Thirteen wafers ride on a water-cooled aluminium disk while an ion beam heats them. Each needs a layer beneath it that carries its heat into the disk. Positions are from the pocket's centre, y toward the spin axis.

- The pocket is 151 mm across with a flat floor. The wafer is 150 mm across, with a flat 57.5 mm long at x = 69.3 mm.
- The clamp's tip closes 1.175 mm above the floor, on a wafer 0.675 mm thick.
- The clamp's slot, 10.4 mm wide, runs into the pocket as far in as y = 68 mm.
- Lifting pins come up through 8 mm holes at (−40, −25), (40, −25) and (0, 30).
- Spinning, at 1200 rpm with the pocket's centre 360 mm from the axis, presses the wafer down with 13 N. It takes up to 40 W.
- High vacuum, up to 200 °C. The beam must not reach the layer.
- Each layer is glued to the pocket's floor. Worn ones are replaced on the disk.
- 156 a year for new machines.

With only 13 N on about 170 cm², the wafer is pressed down with less than 1 kPa. A hard seat would touch it at a few points, and in vacuum little heat crosses the gaps. Silicone is soft enough to follow the wafer's back and stands 200 °C.

The clamp leaves 1.175 − 0.675 = 0.5 mm for the pad. That is thin enough: 40 W on a wafer is 2300 W/m², and 2300 × 0.0005/0.2 gives about 6 K through the silicone. The contact itself adds to this and must be tested.

The pad is knife-cut from 0.5 mm sheet, as 156 a year do not pay for a mould. It is 148 mm across and its flat is also set back 1 mm, so the wafer covers all of it and the beam cannot strike it. The pin holes are 9 mm, 0.5 mm clear of the disk's holes all round. A notch 12 mm wide leaves no more than 1 mm of loose edge over the clamp's slot.

The glue must cover the whole underside. The pad weighs about 10 g, and at 1200 rpm that throws it outward with 57 N, which 13 N of pressure cannot hold. A film of silicone adhesive no thicker than 0.05 mm adds under 1 K, and the sprung clamp gives way to it. A worn pad is peeled off and its film scraped away. Sheet and adhesive must be low-outgassing grades, and the sheet baked before use, as plain silicone gives off vapour in vacuum that fouls the wafers.

The part in CadQuery (millimetres):

```python
"""Wafer pad. z = 0 is its top; the pocket's floor is at z = -0.5."""

from math import sqrt
import cadquery as cq

WAFER_D = 150
WAFER_FLAT = 57.5
WAFER_FLAT_X = sqrt(WAFER_D ** 2 - WAFER_FLAT ** 2) / 2
PAD_T = 0.5
PIN_HOLES = [(-40, -25), (40, -25), (0, 30)]
CLAMP_W = 10


def make_wafer_pad():
    pad = (
        cq.Workplane("XY", origin=(0, 0, -PAD_T))
        .circle((WAFER_D - 2) / 2)
        .pushPoints(PIN_HOLES)
        .circle(9 / 2)
        .extrude(PAD_T)
    )
    flat = cq.Workplane("XY", origin=(WAFER_FLAT_X - 1, 0, -PAD_T)).box(
        WAFER_D, 2 * WAFER_FLAT, PAD_T, centered=(False, True, False)
    )  # the wafer covers all of it
    clamp = cq.Workplane("XY", origin=(0, 69, -PAD_T)).box(
        CLAMP_W + 2, WAFER_D - 69, PAD_T, centered=(True, False, False)
    )
    return pad.cut(flat).cut(clamp)


result = make_wafer_pad()
```
